Design the base of the housings at both ends of a hand shear; 600 a year. Datum: its centre line, the shaft's vertical plane and the leg pads' tops.

The pads are 45 mm wide, with M10 threads 205 mm in front of and behind the shaft. An 8 mm web stands on the base, 12 to 20 mm outside the centre line and 360 mm long. At each end a 35 mm wide rim, flush outside, leans inward; its outer face starts at 185.5 mm.

On the right, a crank swings past. Its inner face is 22.5 mm outside the centre line and can float 0.5 mm inward. Its tip, of 27 mm radius, comes down to 2.6 mm above the pads, 58.7 mm in front of the shaft. The left crank stays well above.

A 400 N pull on the lever, 720 mm up, lifts one bolt with 702 N.

A flat strip does this job: 450 x 45 x 6 mm in S235, laser-cut, welded to web and rims and painted. Two 11 mm holes take the M10 bolts. The lifted bolt pulls 19.5 mm outside the rim, which bends the strip to 702 x 19.5 / 270 = 51 N/mm².

The 45 mm width leaves a 2.5 mm ledge outside the web for its weld. It also brings the edge to 22.5 mm, exactly the plane of the right crank, whose tip dips 3.4 mm below the strip's top. So the edge is cut back 2.5 mm over a length of 80 mm, centred on the tip's lowest place. The crank then passes by 2.5 mm, or 2 mm at the end of its float. Along the cut-back the strip is flush with the web, which is welded from inside only there.

The left housing takes the same blank. There the relief points inward, away from the web, and does no harm. The ends are rounded to 20 mm.

CAD program (CadQuery, mm):

```python
"""Sole. Its right edge is cut back flush with the right web, clear of the crank. The left housing takes the same blank."""

from math import cos, radians, sin
import cadquery as cq

STAND_X = 1060
CORNER_R = 4
FRAME_BOLT = 10  # joins legs, housings and bed
SOLE_W = 45
SOLE_T = 6
SOLE_Y = 225
SOLE_R = 20
SOLE_BOLT_Y = 205
SOLE_RELIEF_L = 80  # the right crank's tip dips past the sole's edge here
POST_IN = 1060
POST_T = 20
POST_OUT = POST_IN + POST_T
CRANK_ANGLE = 28
LEVER_R = 125
CLEAR = {6: 6.6, 8: 9, 10: 11, 12: 13.5}


def hanging(radius, angle):
    """y and z of a point that hangs under an axis, swung so many degrees to the front."""
    return -radius * sin(radians(angle)), -radius * cos(radians(angle))


relief = (
    cq.Workplane("XY")
    .box(SOLE_W, SOLE_RELIEF_L, SOLE_T, centered=(False, True, False))
    .edges("|Z")
    .fillet(CORNER_R)
    .translate((POST_OUT - STAND_X, hanging(LEVER_R, CRANK_ANGLE)[0], 0))
)

sole = (
    cq.Workplane("XY")
    .box(SOLE_W, 2 * SOLE_Y, SOLE_T, centered=(True, True, False))
    .edges("|Z")
    .fillet(SOLE_R)
    .cut(relief)
    .faces(">Z")
    .workplane(origin=(0, 0, SOLE_T))
    .pushPoints([(0, -SOLE_BOLT_Y), (0, SOLE_BOLT_Y)])
    .hole(CLEAR[FRAME_BOLT])
)

result = sole
```
